A walking toy's leg turns ±90° at the hip and houses the ankle servo. Datum: desk z 0 on the upright hip axis, x rearward.

- Hip collar: bore 14.2, z 45.9 to 53.5. A slot at its front, 9.5 wide, reaches radius 8.35.
- Hip servo's arm: blade 5.4 wide, 1.5 thick, reaching 6 rearward, underside z 60.2. Its shaft must feel no thrust.
- Ankle servo: 12.2 wide, z 15.5 to 38.7, back at x 12.4; shaft forward at z 21.5, hub 7 across. Its tabs, x -5.4 to -3.2, reach z 11.1 and 43.1. It enters from below.
- Its lead's plug, 7.8 x 4.1, goes up the hip axis.
- Floor part: closes the leg at z 9.6, with two screws along x at z 13.1, the front one at y 6.7, the rear one at y -6.7.
- Foot: lugs from x ±16.6; the rear one has a 5.3 slot for a pivot. The leg's lower edges stay within 17.5 of the ankle axis.

Loads: 55 N press, 90 N pull, 20 N at the sole, 0.15 N m from the arm. Make 20,000 yearly.

The servo comes in from below, so the leg is a cup, moulded in ABS with 1.5 mm walls and thin ribs that locate the case. A slot in the front wall lets the shaft pass up and leaves room for the hub that is fitted on it later.

The leg carries its own loads at the hip. A hollow journal, 14 mm outside and 10.8 inside, runs in the collar and lets the plug through. Bent by 20 N at the sole, about 1 N m, it sees 6 MPa. The neck below it takes the press. A lug 9 mm wide, 0.2 mm above the collar, takes the pull. It points rearward, away from the collar's slot, so the leg goes in only when turned half round.

Above the bearing only a rear post continues, which leaves the front open for the lead. Its pocket grips the arm's blade with 0.04 mm of play and leaves 0.7 mm below it, more than the end float, so no thrust reaches the shaft. A 1 mm bridge ties the pocket's jaws together. A 5 mm stub at the back is the foot's rear pivot.

The model, in build123d:

```python
"""Leg. A cup, open below, that holds the ankle servo on end between thin ribs. Its journal runs in the hip's collar."""

from functools import cache
from math import cos, radians, sin, tan
from build123d import *

ANKLE_Z = 21.5
SIDES = (-1, 1)  # left, right
UP = (Align.CENTER, Align.CENTER, Align.MIN)
WALL = 2.2
DRAFT = 0.6
FIT = 0.25
PILOT = 1.6
CLEAR = 2.3
LEAD_IN = 0.3
SHORT_SCREW = 6
SUNK_HEAD = 3.8  # countersunk, 90 degrees
SHUT = 3  # the lean of an opening's edge where the mould's halves shut on each other
SERVO_L = 23.2
SERVO_END = 6
SERVO_TOWER = 26
TAB_Z = 15.6
TAB_T = 2.2
ARM_SET = 0.2
HIP_ARM_W = 5.4
COLLAR_D = 19.4
COLLAR_Z = 45.9
JOURNAL_D = 14
JOURNAL_BORE = 10.8
BEARING_TOP = 53.5
END_FLOAT = 0.2
KEY_R, KEY_W, KEY_H = 8.2, 9, 3  # a bayonet lug, which passes the collar only with the leg turned right round
POST_X, POST_TOP, POST_LEAN = 2.4, 62.4, 8
JAW_PLAY, JAW_ROOT, JAW_LEAD, BRIDGE_R, BRIDGE_T = 0.04, 0.5, 0.4, 7.3, 1  # the pocket for the hip arm, and the bridge that closes it
ARM_SEAT, ARM_FLOAT = 60, 0.7
LEG_LOW, LEG_TOP, LEG_WALL, LEG_RIB = 9.5, 45.2, 1.5, 0.9
LEG_MOUTH, LEG_CROWN, LEG_CORNER, LEG_SHOULDER = (32.2, 24), (29.6, 16), 5, 3.8
NECK_D, NECK_TOP, NECK_TAPER, NECK_FOOT, NECK_BLEND = 17.8, COLLAR_Z, 3.5, 15, 0.6
PAD_X, PAD_R, PAD_TOP, PAD_LEAN, PAD_RAMP = 16.3, 6, 35.7, 0.8, 6
STUB_D, STUB_X, STUB_SHOULDER = 5, 19, 9
ANKLE_SERVO_X, SERVO_GRIP, SHAFT_WAY = 12.4, 6.25, 7.6
LEG_FLOOR_Z, LEG_FLOOR_T, FLOOR_SCREW_X, FLOOR_SCREW_Y, FLOOR_SCREW_Z = 9.6, 1.25, 15.8, 6.7, 13.1
GUIDE_X = 8
GUIDE_Y = 3.5
ANKLE_TAB_X = ANKLE_SERVO_X - TAB_Z
LEG_FLOOR_TOP = ANKLE_Z - SERVO_END - FIT


def slope(angle):
    return tan(radians(angle))


def block(xs, ys, tip, root, draft=DRAFT):
    """An upright rib or pocket that spans xs and ys at its tip and grows by the draft toward its root."""
    grow = 2 * abs(tip - root) * slope(draft)
    with BuildPart() as solid:
        with BuildSketch(Plane((sum(xs) / 2, sum(ys) / 2, root), (1, 0, 0), (0, 0, tip - root))):
            Rectangle(abs(xs[1] - xs[0]) + grow, abs(ys[1] - ys[0]) + grow)
        extrude(amount=abs(tip - root), taper=draft)
    return solid.part


def peg(x, y, d, tip, root, draft=DRAFT):
    """An upright boss or core pin, d across at its tip."""
    with BuildPart(Plane((x, y, root), (1, 0, 0), (0, 0, tip - root))) as solid:
        Cone(d / 2 + abs(tip - root) * slope(draft), d / 2, abs(tip - root), align=UP)
    return solid.part


def rod(start, way, d, length):
    """A cylinder from start along way."""
    with BuildPart(Plane(start, z_dir=way)) as solid:
        Cylinder(d / 2, length, align=UP)
    return solid.part


def pilot(mouth, way, depth, d=PILOT):
    """A cored hole from its mouth along way, d across at half its depth, with draft and a lead-in."""
    r = lambda z: d / 2 + (depth / 2 - z) * slope(DRAFT)
    plane = Plane(mouth, z_dir=way)
    with BuildPart() as solid:
        with BuildSketch(Plane(mouth, plane.x_dir, -plane.y_dir)):
            Polygon((0, -LEAD_IN), (r(LEAD_IN) + 2 * LEAD_IN, -LEAD_IN), (r(LEAD_IN), LEAD_IN), (r(depth), depth), (0, depth), align=None)
        revolve(axis=Axis(mouth, way))
    return solid.part


def about(middle, size):
    return middle - size / 2, middle + size / 2


def leg_outline(z, inset):
    """The leg's section at that height."""
    with BuildSketch(Plane.XY.offset(z)) as outline:
        RectangleRounded(*[a + (b - a) * (z - LEG_LOW) / (LEG_TOP - LEG_LOW) - 2 * inset for a, b in zip(LEG_MOUTH, LEG_CROWN)], LEG_CORNER - inset)
    return outline.sketch


@cache
def leg_form(inset=0.0):
    """The leg's outside, or with inset the room in it: a tapered block with round shoulders, and the neck's cone through it."""
    top = LEG_TOP - inset if inset else NECK_TOP
    with BuildPart() as form:
        loft([leg_outline(z - inset, inset).face() for z in (LEG_LOW, LEG_TOP)], ruled=True)
        fillet(form.edges().group_by(Axis.Z)[-1], LEG_SHOULDER - inset)
        add(peg(0, 0, NECK_D - 2 * inset + 2 * (NECK_TOP - top) * slope(NECK_TAPER), top, NECK_FOOT, NECK_TAPER))
        if not inset:
            fillet([e for e in form.faces().filter_by(GeomType.CONE).edges() if e.center().Z < top - 0.1 and e.geom_type != GeomType.LINE], NECK_BLEND)
    return form.part


def shaft_way(reach):
    """The slot in the leg's front wall that the ankle servo's shaft passes up through, with room for the arm's hub, fitted later."""
    with BuildPart() as way:
        with BuildSketch(Plane.YZ.offset(ANKLE_SERVO_X - SERVO_TOWER + 0.5)):
            with Locations((0, ANKLE_Z)):
                Circle(SHAFT_WAY / 2)
                Trapezoid(SHAFT_WAY + 2 * ANKLE_Z * slope(SHUT), ANKLE_Z, 90 - SHUT, align=(Align.CENTER, Align.MAX))
        extrude(amount=-reach)
    return way.part


def stub_pilot():
    return pilot((STUB_X, 0, ANKLE_Z), (-1, 0, 0), SHORT_SCREW)


def floor_sink(end):
    """The countersunk hole for a screw of the leg floor, in the front (-1) or the rear wall (1); the two stand on a diagonal."""
    at, way, r = (end * FLOOR_SCREW_X, -end * FLOOR_SCREW_Y, FLOOR_SCREW_Z), (-end, 0, 0), SUNK_HEAD / 2 + 0.1
    plane = Plane(at, z_dir=way)
    with BuildPart() as hole:
        with BuildSketch(Plane(at, plane.x_dir, -plane.y_dir)):
            Polygon((0, -1), (r, -1), (r, -0.1), (CLEAR / 2, (SUNK_HEAD - CLEAR) / 2), (CLEAR / 2, WALL), (0, WALL), align=None)
        revolve(axis=Axis(at, way))
    return hole.part


def journal_cone(d, top):
    """A drafted cone on the hip's axis, d across at the middle of the bearing."""
    return peg(0, 0, d - 2 * (top - (COLLAR_Z + BEARING_TOP) / 2) * slope(DRAFT), top, LEG_TOP - LEG_WALL - 0.5)


def post_bore(top, more=0.0):
    """The journal's bore above the bearing, where it lies open to the front and narrows faster."""
    d = JOURNAL_BORE + more - (BEARING_TOP - COLLAR_Z) * slope(DRAFT)
    return peg(0, 0, d - 2 * (top - BEARING_TOP) * slope(POST_LEAN), top, BEARING_TOP, POST_LEAN)


def arm_pocket():
    """The pocket for the hip arm's blade, with round roots and a lead-in."""
    low = ARM_SEAT + ARM_SET - ARM_FLOAT
    with BuildPart() as pocket:
        with BuildSketch(Plane.XY.offset(low)):
            Circle(BRIDGE_R - BRIDGE_T)
            Rectangle(2 * BRIDGE_R, HIP_ARM_W + JAW_PLAY, mode=Mode.INTERSECT)
        extrude(amount=POST_TOP - JAW_LEAD - low)
        fillet(pocket.edges().filter_by(Axis.Z) + pocket.edges().group_by(Axis.Z)[0], JAW_ROOT)
        extrude(pocket.faces().sort_by(Axis.Z)[-1], amount=2 * JAW_LEAD, taper=-45)
    return pocket.part


def journal():
    """The hollow journal. Above the bearing only a post at the back goes on, with the bayonet lug and the jaws for the hip arm,
    which a bridge ties together behind the arm's tip. The ankle lead comes up the axis and leaves toward the front, which the post never reaches."""
    wide, key_low = 2 * COLLAR_D, BEARING_TOP + END_FLOAT
    with BuildPart() as key:
        add(peg(0, 0, 2 * KEY_R - 0.1, key_low + KEY_H, key_low))
        chamfer(key.edges().sort_by(Axis.Z)[-1], 2 * LEAD_IN)
        add(peg(0, 0, 2 * BRIDGE_R, POST_TOP, key_low + KEY_H))
        add(block((0, wide), about(0, KEY_W), POST_TOP + 1, key_low - 1), mode=Mode.INTERSECT)
    with BuildPart() as tube:
        add(journal_cone(JOURNAL_D, POST_TOP))
        chamfer(tube.edges().sort_by(Axis.Z)[-1], LEAD_IN)
        split(bisect_by=Plane.XY.offset(NECK_TOP - 0.5))
        add(key.part)
        add(block((-wide, POST_X), about(0, wide), BEARING_TOP, POST_TOP + 1), mode=Mode.SUBTRACT)
        chamfer([e for e in tube.edges().filter_by(GeomType.CIRCLE) if abs(e.center().Z - BEARING_TOP) < 0.01], LEAD_IN)
        add([journal_cone(JOURNAL_BORE, BEARING_TOP), post_bore(POST_TOP), arm_pocket()], mode=Mode.SUBTRACT)
    return tube.part


servo_top, ledge = ANKLE_Z + SERVO_L - SERVO_END + FIT, LEG_FLOOR_Z + LEG_FLOOR_T
wide, long, knee = LEG_MOUTH[1], LEG_MOUTH[0], PAD_TOP - PAD_R
with BuildPart() as inner:
    add(block((ANKLE_TAB_X - TAB_T - FIT - LEG_RIB, ANKLE_TAB_X - TAB_T - FIT), about(0, wide), servo_top, LEG_TOP))
    add(block(about(GUIDE_X, LEG_RIB), about(0, wide), servo_top, LEG_TOP))
    for s in SIDES:
        add([block(about(x, LEG_RIB), (s * (SERVO_GRIP + 0.2), s * wide), LEG_FLOOR_TOP, LEG_TOP, 0.5) for x in (-GUIDE_X, GUIDE_X)])
        add(block((ANKLE_SERVO_X + 2 * FIT, long), about(s * GUIDE_Y, LEG_RIB), ledge, LEG_TOP, 0.5))
    add(leg_form(LEG_WALL / 2), mode=Mode.INTERSECT)
with BuildPart() as arch:  # behind the front lug; above it, it fades into the wall
    with BuildSketch(Plane.YZ.offset(-PAD_X + 2.5)):
        with Locations((0, knee)):
            Circle(PAD_R)
            Trapezoid(2 * PAD_R + 2 * (knee - LEG_LOW) * slope(1), knee - LEG_LOW, 89, align=(Align.CENTER, Align.MAX))
    extrude(amount=-2.5)
    for lean in (PAD_LEAN, PAD_RAMP):
        split(bisect_by=Plane((-PAD_X + 0.05 + (knee - LEG_LOW) * slope(PAD_LEAN), 0, knee), (0, 1, 0), (cos(radians(lean)), 0, -sin(radians(lean)))))
with BuildPart() as leg:
    add(leg_form())
    add(arch.part)
    add(rod((PAD_X, 0, ANKLE_Z), (-1, 0, 0), STUB_SHOULDER, LEG_WALL))  # idle pivot
    with BuildPart(Plane((PAD_X, 0, ANKLE_Z), z_dir=(1, 0, 0))) as stub:
        Cylinder(STUB_D / 2, STUB_X - PAD_X, align=UP)
        chamfer(stub.edges().sort_by(Axis.X)[-1], LEAD_IN)
    add(leg_form(LEG_WALL), mode=Mode.SUBTRACT)
    add(peg(0, 0, JOURNAL_BORE, LEG_TOP - LEG_WALL + 1, LEG_TOP - LEG_WALL - 0.1, 35), mode=Mode.SUBTRACT)  # a funnel for the plug
    add(inner.part)
    add(journal_cone(JOURNAL_BORE, BEARING_TOP), mode=Mode.SUBTRACT)
    add(journal())
    add(shaft_way(5), mode=Mode.SUBTRACT)
    add([stub_pilot(), floor_sink(-1), floor_sink(1)], mode=Mode.SUBTRACT)

result = leg.part
```
